The long rear wall of a wooden box carries the lid's hinges. Datum: mid-length, outer face, lower edge.

- Height 66 mm. Two maple end walls, inner faces 272 mm apart, each have five fingers 6.5 mm high and long, centred at 9.86 mm and every 13.22 mm above, with tips 2.5 mm behind this wall's outer face. Their grain is horizontal.
- Angle strips, 7 x 7 x 2.5 mm, sit flush in the outer corners.
- Two brass stop hinges, centred at x = ±85: 38 mm long, 4.2 mm thick when shut, leaves reaching 11 mm from the pin. The pins must be 2.5 mm outside the wall. Three holes at 13 mm pitch, 7.5 mm from the pin, take 2 x 16 screws through a 2 mm leaf.
- The lid is too thin to be recessed. It may stand at most 0.5 mm off the rim and mustn't bind.
- 15 N pushes the open lid, 207.5 mm from the pins.
- Base screws, 2.5 x 20, enter 10.7 mm from below at x = ±100.
- 200 a year.

Since the lid can't be recessed, this wall takes the whole hinge. Two mortises, 38.5 mm long and 3.8 mm deep, run through its thickness. The shut hinge is 4.2 mm thick, so the lid stands 0.4 mm off the rim: no binding, and inside the limit.

With the pins 2.5 mm outside, the leaves reach 8.5 mm over the wall, and 9 mm of maple lies under them. The screws enter 5 mm from the outer face, where the leaf pries. The push makes 3.1 Nm, so each of six sees 3.1 Nm / (6 x 5 mm) = 104 N. Their pilots, 1.4 mm wide and 14.5 mm deep, give 14 mm of screw in side grain. The hold is to be tested.

The grain is horizontal like the end walls'. Five fingers at each end, the lowest level with the bottom edge, fit between theirs. They are routed from inside, with round reliefs at the roots, and the outer corners are rebated for the strips. Two pilots below take the base screws.

CAD program (FreeCAD, mm):

```python
"""Back wall."""

import FreeCAD as App
import Part
from FreeCAD import Vector

BODY_L = 290
WALL_H = 66
POST_FACE = 7
WALL_T = 9
FINGERS, FINGER_W, RELIEF_D = 10, 6.5, 2.6  # finger joints tie wall to wall, so all four swell and shrink alike
POST_T = 2.5
FIT, PLAY = 0.2, 0.5  # room in close and in easy fits
HINGE_L = 38
HINGE_PITCH = 170
HOLE_PITCH = 13
HOLE_AT = 7.5
PIN_OUT = 2.5  # the pins stand behind the wall, so the heels and the lid's overhang swing clear
MORTISE_DEPTH = 3.8  # the shut hinge stands just proud, so the lid doesn't bind on the back wall
HINGE_PILOT_D = 1.4
HINGE_PILOT_DEPTH = 14.5
BASE_PILOT_D = 1.8
BASE_PILOT_DEPTH = 12
SCREW_PITCH = 200
INNER_L = BODY_L - 2 * WALL_T
FINGER_L, FINGER_PITCH = WALL_T - POST_T, (WALL_H - FINGER_W) / (FINGERS - 1)
NOTCH_DEPTH = FINGER_L + FIT
POST_LAP = POST_FACE - POST_T
MORTISE_L = HINGE_L + PLAY
FINGER_ZS = [FINGER_W / 2 + n * FINGER_PITCH for n in range(FINGERS)]
LONG_FINGER_ZS = FINGER_ZS[::2]
LONG_SCREW_XS = [-SCREW_PITCH / 2, SCREW_PITCH / 2]
HINGE_XS = [-HINGE_PITCH / 2, HINGE_PITCH / 2]
HOLE_XS = [x + i * HOLE_PITCH for x in HINGE_XS for i in (-1, 0, 1)]
WALL_PILOTS = [(x, HOLE_AT - PIN_OUT) for x in HOLE_XS]


def plain_wall(inner_length, finger_zs, screw_xs):
    """Along x, the outer face at y = 0 and rebated for the posts, with pilots for the base screws in the lower edge."""
    length = inner_length + 2 * FINGER_L
    root, end = inner_length / 2, length / 2
    rebates = [Part.makeBox(POST_LAP, POST_T, WALL_H, Vector(x, 0, 0)) for x in (-end, end - POST_LAP)]
    wall = Part.makeBox(length, WALL_T, WALL_H, Vector(-end, 0, 0)).cut(rebates)

    # Notches from the inner face leave the fingers, each with two round reliefs at its root
    relief_x = root - RELIEF_D / 2

    def point(x, z):
        return Vector(x, WALL_T, z)

    notches = []
    for z, next_z in zip(finger_zs, finger_zs[1:] + [None]):
        low = z + FINGER_W / 2
        outline = [
            Part.LineSegment(point(end, low), point(root, low)),
            Part.Arc(point(root, low), point(relief_x, low + RELIEF_D / 2), point(root, low + RELIEF_D)),
        ]
        if next_z is None:  # the last notch is open at the wall's upper edge
            high = WALL_H
            outline.append(Part.LineSegment(point(root, low + RELIEF_D), point(root, high)))
        else:
            high = next_z - FINGER_W / 2
            outline += [
                Part.LineSegment(point(root, low + RELIEF_D), point(root, high - RELIEF_D)),
                Part.Arc(point(root, high - RELIEF_D), point(relief_x, high - RELIEF_D / 2), point(root, high)),
            ]
        outline += [
            Part.LineSegment(point(root, high), point(end, high)),
            Part.LineSegment(point(end, high), point(end, low)),
        ]
        face = Part.Face(Part.Wire([segment.toShape() for segment in outline]))
        notches.append(face.extrude(Vector(0, -NOTCH_DEPTH, 0)))
    mirrored = [notch.mirror(Vector(0, 0, 0), Vector(1, 0, 0)) for notch in notches]
    wall = wall.cut(notches + mirrored)

    pilots = [Part.makeCylinder(BASE_PILOT_D / 2, BASE_PILOT_DEPTH, Vector(x, WALL_T / 2, 0)) for x in screw_xs]
    return wall.cut(pilots)


wall = plain_wall(INNER_L, LONG_FINGER_ZS, LONG_SCREW_XS)

# The mortises take both leaves, so the thin lid keeps its wood for the screws
mortise_z = WALL_H - MORTISE_DEPTH
mortises = [
    Part.makeBox(MORTISE_L, WALL_T, MORTISE_DEPTH, Vector(x - MORTISE_L / 2, 0, mortise_z)) for x in HINGE_XS
]
hinge_pilots = [
    Part.makeCylinder(HINGE_PILOT_D / 2, HINGE_PILOT_DEPTH, Vector(x, y, mortise_z - HINGE_PILOT_DEPTH))
    for x, y in WALL_PILOTS
]

result = wall.cut(mortises).cut(hinge_pilots).removeSplitter()
Part.show(result)
```
